A finger's rubber grip pad needs firm backing, because the finger bone is hollow behind it. Design that backing for the two short fingers: two a hand, 40 a year.

It lies in a recess in the bone's palm side, 12 × 12 mm, 1.2 mm deep, with 2.2 mm corners. Measured from the recess's lower edge, the floor is open in the middle: 4.1 mm wide over the first 5 mm, then 9 mm wide to the top edge. A steel link moves in that opening, so nothing may reach below the floor. The 1.5 mm rubber is glued on top, and its foot should still sit at least 0.3 mm inside the recess, so that its edge cannot peel.

The hardest grip presses the pad with 80 N. Hands get damp.

The piece is a small bridge. If all 80 N press along its middle, over the 9 mm opening, the moment is 80 × 9 / 4 = 180 N mm. Only the upper 6.8 mm of the plate spans that opening, and on a section 6.8 mm wide and 0.8 mm thick that is about 248 MPa. Soft stainless 304 yields from about 210 MPa and could keep a bend, so the sheet must be quarter-hard 304, which yields at about 500 MPa. It does not rust in a damp hand.

A thicker plate would lift the rubber out of the recess. At 0.8 mm it leaves 0.4 mm of the 1.2 mm depth to hold the pad's edge.

The outline is 11.6 × 11.6 mm, so there is 0.2 mm all round for glue and 1.3 mm of seat on each side of the wide opening. Corners of 2 mm follow those of the recess. It is flat, with no holes, and is cut from sheet by laser.

CAD program (CadQuery, mm):

```python
"""Pad plate short. y counts from the finger's knuckle pivot; the recess's lower edge is at y = 8."""

import cadquery as cq

INNER_SHORT = 35
WIDE_CORNER = 2.2
PAD_HALF = 6
PAD_Z = 8
PAD_SHORT_OF = 15
PAD_PLAY = 0.2
PAD_PLATE_T = 0.8  # carries the pad over the link's pocket


def make_finger_pad(length, t):
    width = 2 * (PAD_HALF - PAD_PLAY)
    height = length - PAD_SHORT_OF - PAD_Z - 2 * PAD_PLAY
    return (
        cq.Workplane("XY", origin=(0, (PAD_Z + length - PAD_SHORT_OF) / 2, 0))
        .rect(width, height)
        .extrude(t)
        .edges("|Z")
        .fillet(WIDE_CORNER - PAD_PLAY)
    )


result = make_finger_pad(INNER_SHORT, PAD_PLATE_T)
```
